This deck closes the top of a delivery robot's frame and carries its electronics. Datum: the robot's centreline, x to the rear.

It sits on four 20 mm square posts at x = -145 and 160, y = ±153, each with an M5 thread in its end, and has to keep them square. On top go:
- a computer centred at x = 100, four M4 screws on 80 x 138 mm;
- a circuit board at x = -35, four M3 screws on 90 x 120 mm, which must stand clear of the deck;
- a radio at x = -110, two M3 screws at y = ±46;
- a front panel's rib, M4 screws at x = -144, y = ±80.

Two upright plastic ribs at y = ±131 carry the cover and are screwed from below with 3.5 mm tapping screws at x = -50 and 115. Everything weighs about 3 kg. A drawer runs underneath. Cables climb behind x = 176, and the front panel begins at x = -170. Indoor use, 800 a year.

One flat plate does all of this: it ties the posts together and gives every unit a seat. I choose 4 mm 5052 aluminium, laser-cut, 329 x 326 mm. Held only at its four corners, it sags about 0.25 mm with 30 N in the middle of the 305 mm span, and 4 mm is thick enough to tap M4 and M3 directly. That leaves no nuts above the drawer.

The edges run from x = -156 to 173, which covers the posts and stays clear of the front panel and the cables.

Computer, radio and front rib screw into tapped holes. The circuit board stands on four clinched standoffs in 4.2 mm holes, so its solder side can't touch metal. The cover's ribs get 4.5 mm clearance holes, as their screws come from below. The posts get 5.5 mm holes; that play lets the deck settle on four sawn posts before the screws are tightened.

The part in build123d (millimetres):

```python
"""Top deck."""

from build123d import *

SIDES = (-1, 1)                                   # left, right
CLEAR = {2.9: 3.4, 3: 3.4, 3.5: 4, 4: 4.5, 4.2: 4.5, 5: 5.5, 6: 6.6, 8: 9}   # clearance holes by screw size
COVER_RIB_X = (-70, 135)
COVER_RIB_Y = 131
COVER_RIB_LEG = 40
STANDOFF_D = 4.2
DECK = 4
PROFILE, UPRIGHT_X, UPRIGHT_Y = 20, (-145, 160), 153          # 20 x 20 profile, slot 6
UPRIGHTS = [(x, side * UPRIGHT_Y) for x in UPRIGHT_X for side in SIDES]
TOP_DECK_X = (-156, 173)
SHELF_HOLE_Y = 123
BAND_RIB_HOLES, BROW_HOLES = ([(x, -y), (x, y)] for x, y in ((UPRIGHT_X[0], SHELF_HOLE_Y), (-144, 80)))
CONTROL_BOARD_X = -35
CONTROL_BOARD_HOLES = (90, 120)
COMPUTER_X = 100
COMPUTER_HOLES = (80, 138)
RADIO_X = -110
RADIO_HOLES = (0, 92)


def patch(x, y, radius=0, mode=Mode.ADD):
    """A rectangle between the given limits."""
    with Locations((sum(x) / 2, sum(y) / 2)):
        size = abs(x[1] - x[0]), abs(y[1] - y[0])
        RectangleRounded(*size, radius, mode=mode) if radius else Rectangle(*size, mode=mode)


def holes(places, d):
    """Holes in the sketch. Those of 3, 4, 5 and 6 mm are tapped."""
    with Locations(*places):
        Circle(d / 2, mode=Mode.SUBTRACT)


def pattern(size, at=(0, 0)):
    """The corners of a hole pattern; two holes if it has no width."""
    return sorted({(at[0] + i * size[0] / 2, at[1] + j * size[1] / 2) for i in SIDES for j in SIDES})


COVER_RIB_SCREWS = [COVER_RIB_X[0] + COVER_RIB_LEG / 2, COVER_RIB_X[1] - COVER_RIB_LEG / 2]
CONTROL_STANDOFFS = pattern(CONTROL_BOARD_HOLES, (CONTROL_BOARD_X, 0))
COVER_SCREWS = [(x, side * COVER_RIB_Y) for x in COVER_RIB_SCREWS for side in SIDES]
COMPUTER_SCREWS, RADIO_SCREWS = pattern(COMPUTER_HOLES, (COMPUTER_X, 0)), pattern(RADIO_HOLES, (RADIO_X, 0))

half = UPRIGHT_Y + PROFILE / 2
with BuildPart() as deck:
    with BuildSketch():
        patch(TOP_DECK_X, (-half, half), 3)
        holes(UPRIGHTS, CLEAR[5])
        holes(COVER_SCREWS, CLEAR[4])
        holes(BROW_HOLES + COMPUTER_SCREWS, 4)
        holes(RADIO_SCREWS, 3)
        holes(CONTROL_STANDOFFS, STANDOFF_D)
    extrude(amount=DECK)

result = deck.part
```
